Each road roller of a small tracked robot turns on a fixed axle, 24.96 in diameter, that sticks out of a side plate. The inner ring of the roller's first bearing must sit 73 from the plate's outer face. That ring is 28.8 across its shoulder; the outer ring and seal beside it turn. A screw in the axle's end clamps the row of parts with about 1 kN. Mud and water get in here. Ten a year.

All this part does is keep a distance under a light squeeze, so a plain sleeve is right. I turn it from 6061 aluminium, which doesn't rust onto the axle, and face both ends in the lathe so the bearing is clamped square.

The length is 73. The outside is 28, below the inner ring's 28.8 shoulder, so the collar can't touch the turning outer ring or the seal. The bore is 25.6 and slides over the axle with 0.3 to spare all round, even if there is some dirt on it.

That leaves a wall of 1.2 mm and 101 mm² of section. The clamp gives 1,000 / 101 = 10 MPa.

CAD program (FreeCAD, mm):

```python
"""Roller collar."""

import FreeCAD as App
import Part
from FreeCAD import Vector

PLATE_T = 6
TUB_HALF = 120
TRACK_X = 292
WHEEL_W = 93
PLATE_OUT = TUB_HALF + PLATE_T
SPACERS = {  # outside, bore, length
    "Roller collar": (28, 25.6, TRACK_X - WHEEL_W - PLATE_OUT),
}


def ring(outside, bore, length):
    tube = Part.makeCylinder(outside / 2, length)
    return tube.cut(Part.makeCylinder(bore / 2, length))


result = ring(*SPACERS["Roller collar"])
Part.show(result)
```
